Design a screw plug that closes the vent or the drain of an oil radiator. When it is loosened by a turn or two, it must let air escape while it is still held by its thread.

Its seat is the datum. The seat is a flat steel ring, 28 to 35 mm in diameter. Inside it lies a recess 2.3 mm deep, with an O-ring of 22 mm bore and 3 mm cord. Below that comes a G 1/2 female thread (20.955 mm, pitch 1.814 mm), from 2.8 to 19 mm deep, then a 19.1 mm bore.

The plug is tightened to 50 N m with a spanner and must land on the steel ring. It holds oil at 100 kPa and up to 105 °C, outdoors. It may stand up to 20 mm proud of the seat. Yearly need: 6,000.

Nothing is welded to the plug, so free-cutting 11SMnPb30 is allowed, and at 6,000 a year it suits the lathe. The stock is 36 mm hexagon bar: its flats just cover the 35 mm seat, and the head needs only its top corners turned off. The head is 7 mm high.

The shank is 16 mm long, 3 mm short of the thread's bottom. Under the head a relief, 18 mm in diameter and 3 mm wide, lets the thread run out and leaves a free ring inside the O-ring.

For venting, a 5 mm bore runs up from the tip and meets a 2 mm cross hole in that relief. One turn lifts the head 1.8 mm, more than the O-ring's 0.7 mm of squeeze, so air passes while over 10 mm of thread still holds.

The relief is the weakest section: 50/(0.2 × 0.021) = 12 kN from tightening gives about 57 MPa, net of both holes.

The model, in OpenSCAD:

```openscad
// Plug. The head's sealing face lies on z = 0.

$fn = 96;

THREAD_D = 20.955;
PLUG_AF = 36;
PLUG_HEAD = 7;
PLUG_CROWN = 1.5;  // the hexagon's corners are turned off
PLUG_L = 16;
LEAD_IN = 1.3;  // to under the thread's root
LEAD_L = 0.7;  // about the thread's flank angle
RELIEF_D = 18;
RELIEF_W = 3;
BLEED_BORE = 5;  // air leaves by bore and cross hole once the head lifts
BLEED_HOLE = 2;

r = THREAD_D / 2;
flat = PLUG_AF / 2;
eps = 0.01;

module turned_body() {
    rotate_extrude()
        polygon([
            [0, -PLUG_L],
            [r - LEAD_IN, -PLUG_L],
            [r, LEAD_L - PLUG_L],
            [r, -RELIEF_W],
            [RELIEF_D / 2, -RELIEF_W],
            [RELIEF_D / 2, 0],
            [flat + 2 * PLUG_CROWN, 0],
            [flat + 2 * PLUG_CROWN, PLUG_HEAD - PLUG_CROWN],
            [flat, PLUG_HEAD],
            [0, PLUG_HEAD]
        ]);
}

module hexagon() {
    circle(r = flat / cos(30), $fn = 6);
}

difference() {
    intersection() {
        turned_body();
        linear_extrude(height = 3 * PLUG_L, center = true)
            hexagon();
    }

    // bleed bore, up to the sealing face
    translate([0, 0, -PLUG_L - eps])
        cylinder(d = BLEED_BORE, h = PLUG_L + eps);

    // cross hole through the relief
    translate([0, 0, -RELIEF_W / 2])
        rotate([90, 0, 0])
            cylinder(d = BLEED_HOLE, h = THREAD_D, center = true);
}
```
